- Keeps one side of a motor coil off the iron, and off the neighbouring coil, which may belong to another phase.
- Datum: motor axis, x out along the tooth's middle.
- Iron: stack 44 mm long. Tooth flank at y = 3.2 mm from x = 22.3 to 32.5; there the yoke turns square outward to the slot's middle plane, 15° from the tooth. The shoe's tip reaches y = 4.35 mm.
- Plastic caps with the same flank continue the tooth 2.5 mm past each end of the stack. Each has two cheeks, 0.9 mm thick, that hold the coil: one from x = 21.4 to 22.3 mm, out to y = 5.5 mm, and one from x = 32.5 to 33.4 mm, out to y = 8.4 mm.
- The coil is wound in place from the open side, before the next tooth is fitted.
- 200 V class inverter supply; 2 mm of surface path from wire to iron; winding at 120 °C.
- Two for each of twelve teeth, 1.44 million a year.

Every tenth of a millimetre here is taken from the copper, so the liner is film and not a moulding: 0.2 mm PET, cut on a steel-rule die and creased hot.

One strip wraps the whole coil side. It starts with a lip behind the shoe, out to y = 5.6 mm and so past the shoe's tip, then follows the tooth and the yoke. The last panel stays open while the wire goes on. Afterwards it folds down over the coil along the slot's middle plane, 0.03 mm short of it, and parts the two coils. That takes three creases and leaves no seam under the wire.

The strip is 47.6 mm long, so it laps each end cap by 1.8 mm. With the film's own thickness, the path from wire to iron is 2 mm. It is symmetrical end to end, so the same piece turned over fits the other flank.

The model, in CadQuery:

```python
"""Slot liner. Film round one side of a coil, without a seam under the wire; its flap is folded down after winding, and parts the phases"""

import math
import cadquery as cq

SLOTS = 12
SHEET_T = 0.5
SHEETS = 88
STACK = SHEETS * SHEET_T
TOOTH_W = 6.4
TOOTH_FROM = 22.3
YOKE_FROM = 32.5
LINER_T, LINER_LAP, LINER_PLAY, LINER_LIP = 0.2, 1.8, 0.03, 5.6  # it laps each insulator: 2 of creepage from wire to iron
CHEEK = 0.9


def prism(corners, half_height):
    """A prism through corners (x, y) or (x, y, radius), half_height to each side of the XY plane."""
    body = (
        cq.Workplane("XY", origin=(0, 0, -half_height))
        .polyline([c[:2] for c in corners])
        .close()
        .extrude(2 * half_height)
    )
    for x, y, radius in (c for c in corners if c[2:]):
        body = body.edges(cq.selectors.NearestToPointSelector((x, y, 0))).fillet(radius)
    return body


def slot_edge(x, inset):
    """How far from the tooth's middle the slot's middle plane lies at x, less an inset square to that plane."""
    half = math.radians(180 / SLOTS)
    return x * math.tan(half) - inset / math.cos(half)


def liner_line(inset):
    """From the liner's lip behind the shoe, along tooth and yoke, and back over the coil to the slot's mouth."""
    inner, outer, side, tip = TOOTH_FROM + inset, YOKE_FROM - inset, TOOTH_W / 2 + inset, TOOTH_FROM - CHEEK / 2
    bend = 2 * LINER_T - inset
    return [(inner, LINER_LIP), (inner, side, bend), (outer, side, bend), (outer, slot_edge(outer, LINER_PLAY + inset), bend), (tip, slot_edge(tip, LINER_PLAY + inset))]


liner = prism([*liner_line(0), *reversed(liner_line(LINER_T))], STACK / 2 + LINER_LAP)

result = liner
```
